The bell is the rotating top of a drone motor. It joins a ring of magnets to the shaft and the propeller. Heights are from the upper bearing's top face.

- Shaft: 8 mm, pressed in from above, with a 10 mm head on the propeller's seat at 8.5 mm.
- Bearing: the bell rests on its inner ring, 10.6 mm across.
- Propeller: four M3 screws on an 18 mm circle, entering 5.75 mm. Two M4 lock nuts hang under it, opposite each other at 22 mm radius; their screws end 5.75 mm below the seat.
- Steel ring: 55.8 mm bore, 58 mm outside, top edge at 2.5 mm, bonded on.
- 28 magnets, each 4.9 mm wide, line the ring with their tops at 0 and need even spacing.
- Stator: 52 mm across, top at 0. Its coil heads rise to 1.6 mm, between 33 and 49 mm diameter.
- 5,300 rpm, 2.3 N m, 74 N of lift. The coils need air.

Shaft bore, ring spigot and propeller seat must run true together at 5,300 rpm, so the bell is turned from 6061-T6. Windows, comb and holes are then milled.

The hub is 26 mm across and 7.5 mm thick at the propeller's screws. A small raised foot, 10.4 mm across, touches only the bearing's inner ring. From the hub six spokes, 5 mm wide, run out to the rim under a conical top. They thin from about 5.4 to 2.8 mm, and their underside clears the coil heads by 0.9 mm.

The windows between them run from 15.5 to 26.6 mm radius. They let air out of the coils, and two opposite ones take the hanging lock nuts, which would otherwise strike the bell.

A 55.7 mm spigot centres the steel ring. Its lower edge is cut into a comb of 28 slots, 5 mm wide and 1.5 mm deep. The magnets butt on the slots' floor and are spaced by the teeth.

CAD program (CadQuery, mm):

```python
"""Bell. The upper bearing's top face, from which the brief's heights are taken, lies at z = 21.5."""

import math
import cadquery as cq

GLUE = 0.1  # play of a bonded seat, on the diameter
MOTOR_D = 58
BASE_BOSS = (31, 5.5)
BASE_TUBE = (20, 21.5)
SHAFT_D = 8
RACE_D = 10.4
SHAFT_PRESS = 0.03
STACK = 16
POLES = 28
FLUX_BORE, FLUX_Z = 55.8, (4.5, 24)
MAGNET_SLOT, COMB_DEPTH = 5, 1.5  # a comb on the bell's spigot spaces the magnets, and they butt on its floor
BELL_TOP, BELL_HUB_D, BELL_RIM_Z, BELL_CEILING, BELL_RELIEF = 30, 26, 26.5, 24, 1
SPOKES, SPOKE_WIDTH, BELL_WINDOW_R, BELL_CORNER = 6, 5, (15.5, 26.6), 2.6
COMB_Z = BASE_BOSS[1] + STACK - COMB_DEPTH
PROP_CIRCLE = 18


def polar(r, angle):
    return r * math.cos(math.radians(angle)), r * math.sin(math.radians(angle))


PROP_HOLES = [polar(PROP_CIRCLE / 2, 45 + 90 * k) for k in range(4)]

foot, spigot, bore = BASE_TUBE[1], (FLUX_BORE - GLUE) / 2, (SHAFT_D - SHAFT_PRESS) / 2

# one window, between two spokes with parallel sides
r_in, r_out = BELL_WINDOW_R
a_in, a_out = [180 / SPOKES - math.degrees(math.asin(SPOKE_WIDTH / 2 / r)) for r in BELL_WINDOW_R]
window = (
    cq.Workplane("XY")
    .moveTo(*polar(r_in, -a_in))
    .threePointArc((r_in, 0), polar(r_in, a_in))
    .lineTo(*polar(r_out, a_out))
    .threePointArc((r_out, 0), polar(r_out, -a_out))
    .close()
    .extrude(BELL_TOP)
    .edges("|Z")
    .fillet(BELL_CORNER)
)

comb = (
    cq.Workplane("XY", origin=(0, 0, COMB_Z))
    .polarArray(BELL_WINDOW_R[1], 0, 360, POLES)
    .rect(MAGNET_SLOT, MAGNET_SLOT)
    .extrude(COMB_DEPTH)
)

bell = (
    cq.Workplane("XZ")
    .polyline([
        (bore, foot), (RACE_D / 2, foot), (RACE_D / 2, foot + BELL_RELIEF),
        (BELL_HUB_D / 2, foot + BELL_RELIEF), (BELL_HUB_D / 2, BELL_CEILING),
        (BELL_WINDOW_R[1], BELL_CEILING), (BELL_WINDOW_R[1], COMB_Z),
        (spigot - 0.3, COMB_Z), (spigot, COMB_Z + 0.3), (spigot, FLUX_Z[1]),
        (MOTOR_D / 2, FLUX_Z[1]), (MOTOR_D / 2, BELL_RIM_Z - 1), (MOTOR_D / 2 - 1, BELL_RIM_Z),
        (BELL_HUB_D / 2, BELL_TOP), (bore + 0.3, BELL_TOP), (bore, BELL_TOP - 0.3),
    ])
    .close()
    .revolve(360, (0, 0, 0), (0, 1, 0))
    .cut(comb)
)
for k in range(SPOKES):
    bell = bell.cut(window.rotate((0, 0, 0), (0, 0, 1), k * 360 / SPOKES))

# propeller seat: four M3 on an 18 mm circle
bell = bell.cut(cq.Workplane("XY").pushPoints(PROP_HOLES).circle(1.5).extrude(BELL_TOP + 1))

result = bell
```
